One of these closes each end of a servo motor's magnet core, and the rear one offers metal that can be drilled away to balance the rotor.

- Shaft seat: 25.04 mm. The ring must hold by its own grip, also 100 K above room temperature.
- At the front, 4 mm are free between a shaft collar, 31 mm wide, and the core; at the rear, 5 mm of seat.
- A steel inertia ring, 76 mm wide, sits on the shaft 6.5 mm ahead of the front balance ring and bars a drill from its face. It stays outside the stator.
- Magnet ends reach from 21 to 25 mm radius and must not be short-circuited magnetically.
- The rotor, 50.5 mm over its band, is pushed through a 52 mm stator bore.
- Rotor mass 2.3 kg, 3,500 rpm, balance grade G2.5.
- 10,000 a year.

Steel against the magnets' ends would lead their flux across, so the ring is brass. C360 turns and drills freely, and a plain ring from bar needs no tooling of its own.

Brass grows more than the steel shaft: about 0.02 mm on this bore over 100 K. The bore is therefore reamed to 24.97 mm, which gives 0.07 mm of grip cold and 0.05 mm hot.

The ring is 4 mm thick, which fills the space at the collar. At 49 mm outside it covers nearly the whole of the magnets' ends, yet stays within the band and passes the stator with 1.5 mm all round.

G2.5 at 3,500 rpm allows 2.5 / 367 x 2.3 kg = 16 g mm for the whole rotor. A 4 mm hole at 21 mm radius, 2 mm deep at full width and 3.2 mm at the drill's point, removes about 5.4 g mm and leaves 0.8 mm of brass before the core, so a few holes trim the rear end. They correct one plane only, and a rotor this long needs two: the second is the inertia ring, which must be drilled in its front face. Both rings must be drilled before either bearing goes on: the front bearing brings its flange, which covers the inertia ring, and the rear one, 40 mm wide, would stand 1 mm in the way of the drill, which reaches in to 19 mm radius. All edges have 0.5 mm chamfers.

CAD program (CadQuery, mm):

```python
"""Balance ring. Closes the magnet rows; the rear one is drilled as each rotor needs it"""

import cadquery as cq

LEAD_IN = 0.5
BALANCE_D, BALANCE_T, BALANCE_BORE = 49, 4, 24.97  # brass loses 0.02 of its grip when hot

result = (
    cq.Workplane("XY")
    .circle(BALANCE_D / 2)
    .circle(BALANCE_BORE / 2)
    .extrude(BALANCE_T)
    .edges("%CIRCLE")
    .chamfer(LEAD_IN)
)
```
